Design the pinion that drives the output wheel of a small servo. It turns together with a larger aluminium wheel that drives it. Heights are in mm from the top of the gear on which it stands.

- Output wheel: 31 teeth, module 0.5, 25° pressure angle, shift -0.15, from 0 to 4.1, axis 10.25 away.
- Its own wheel: 2.3 thick, from 4.4 to 6.7, up to 6 mm radius free for the joint. Its bore can be cut to suit.
- Runs on a hardened 2.0 mm pin, greased, at up to 280 rpm.
- A bush face limits it at 6.95.
- Torque at stall: 0.47 N m, in both directions, with shocks from crashes.
- Play at the horn must stay small.
- The shop cannot hone a bore after hardening.

The centres and module leave ten teeth: 0.5 x (10 + 31) / 2 = 10.25. At 25° a ten-tooth pinion needs a shift of 0.11 to escape undercutting, and it has 0.15. That leaves 0.93 mm of steel between tooth root and bore. I use 42CrMo4, hobbed and then hardened, because these teeth mesh three times for each turn of the output wheel.

The teeth run the whole 6.8 mm length. Over the last 2.4 mm they are turned down to the 5 mm pitch circle, and this stub presses into a notched hole in the wheel. Teeth in notches carry the 0.47 N m, so the joint does not rely on friction.

The bore is reamed before hardening, to 2.03 mm; the 0.03 of play allows for its movement in the quench. The teeth are 0.02 thinner for backlash, and 0.15 of end play remains under the bush.

The part in build123d (millimetres):

```python
"""Third pinion, drawn upside down: z = 0 is the end of its stub, 6.8 mm above the gear on which it stands.
The levels z0 and z1 of the teeth count from the floor of the servo's case."""

import math
from typing import NamedTuple
from build123d import *

LEAD_IN = 0.3


class Teeth(NamedTuple):
    """Involute spur teeth, and the levels between which they stand."""
    module: float
    count: int
    shift: float
    backlash: float
    z0: float
    z1: float
    pressure_angle: float = 20
    addendum: float = 1

    @property
    def pitch_r(self):
        return self.module * self.count / 2

    @property
    def tip_r(self):
        return self.pitch_r + self.module * (self.addendum + self.shift)

    @property
    def root_r(self):
        return self.pitch_r - self.module * (1.25 - self.shift)

    @property
    def width(self):
        return self.z1 - self.z0


LOADED_ANGLE = 25
LIGHT_SHIFT = 0.45
LOADED_SHIFT = 0.15
COAT_GROWTH, LIGHT_BACKLASH, LOADED_BACKLASH = 0.025, 0.05, 0.02
FIRST_WHEEL = Teeth(0.3, 42, -LIGHT_SHIFT, COAT_GROWTH + LIGHT_BACKLASH, 18.8, 19.7)
FIRST_PINION = Teeth(0.3, 11, LIGHT_SHIFT, 0, FIRST_WHEEL.z1, 21.4)
THIRD_WHEEL = Teeth(0.3, 43, -LOADED_SHIFT, COAT_GROWTH, 25.8, 28.1, LOADED_ANGLE)
THIRD_PINION = Teeth(0.5, 10, LOADED_SHIFT, LOADED_BACKLASH, FIRST_PINION.z1, THIRD_WHEEL.z0, LOADED_ANGLE)
STUB_PROUD = 0.1
STUB_LEAD = 0.2
BREAK = 0.1
CENTRE_PIN_D = 2.0
PIN_PLAY = 0.03


def section(*points):
    """Half a section, as (radius, z), to revolve about Z."""
    with BuildSketch(Plane.XZ) as half:
        Polygon(*points, align=None)
    return half.sketch


def polar(radius, angle):
    return radius * math.cos(angle), radius * math.sin(angle)


def half_tooth(teeth, radius):
    """Half the angle that a tooth covers at that radius."""
    pressure = math.radians(teeth.pressure_angle)
    thickness = teeth.module * (math.pi / 2 + 2 * teeth.shift * math.tan(pressure)) - teeth.backlash
    there = math.acos(min(1.0, teeth.pitch_r * math.cos(pressure) / radius))
    return thickness / (2 * teeth.pitch_r) + math.tan(pressure) - pressure - math.tan(there) + there


def tooth_gaps(teeth, z, turn=0):
    """The gaps between the teeth at level z; the first tooth lies at the angle turn from +X. Wheels have round roots."""
    base_r = teeth.pitch_r * math.cos(math.radians(teeth.pressure_angle))
    is_wheel = teeth.shift < 0
    foot_r = max(base_r, teeth.root_r + 0.4 * teeth.module) if is_wheel else base_r
    fillet_r = foot_r if is_wheel else teeth.root_r  # the hob rounds the pinions' roots too
    out_r = teeth.pitch_r + teeth.module * (1.2 + teeth.shift)

    def flank(radius, side):
        return polar(radius, side * (math.pi / teeth.count - half_tooth(teeth, radius)))

    with BuildSketch() as gap:
        with BuildLine():
            ThreePointArc(flank(fillet_r, -1), (teeth.root_r, 0), flank(fillet_r, 1))
            for side in (-1, 1):
                if foot_r > fillet_r:
                    Line(flank(fillet_r, side), flank(foot_r, side))
                ThreePointArc(flank(foot_r, side), flank((foot_r + out_r) / 2, side), flank(out_r, side))
            Polyline(flank(out_r, -1), (out_r + 2 * teeth.module, 0), flank(out_r, 1))
        make_face()
    with BuildSketch(Plane.XY.offset(z)) as gaps:
        with PolarLocations(0, teeth.count, start_angle=turn + 180 / teeth.count):
            add(gap.sketch)
    return gaps.sketch


THIRD_STUB = THIRD_WHEEL.width + STUB_PROUD
THIRD_BORE = CENTRE_PIN_D + PIN_PLAY
teeth = THIRD_PINION
stub = THIRD_STUB
bore_d = THIRD_BORE
end_chamfer = BREAK

length, bore = stub + teeth.width, bore_d / 2
with BuildPart() as gear:
    revolve(section((bore, 0), (teeth.pitch_r - STUB_LEAD, 0), (teeth.pitch_r, LEAD_IN), (teeth.pitch_r, stub), (teeth.tip_r, stub),
                    (teeth.tip_r, length - end_chamfer), (teeth.tip_r - end_chamfer, length), (bore, length)), Axis.Z)
    extrude(tooth_gaps(teeth, 0), length, mode=Mode.SUBTRACT)

result = gear.part
```
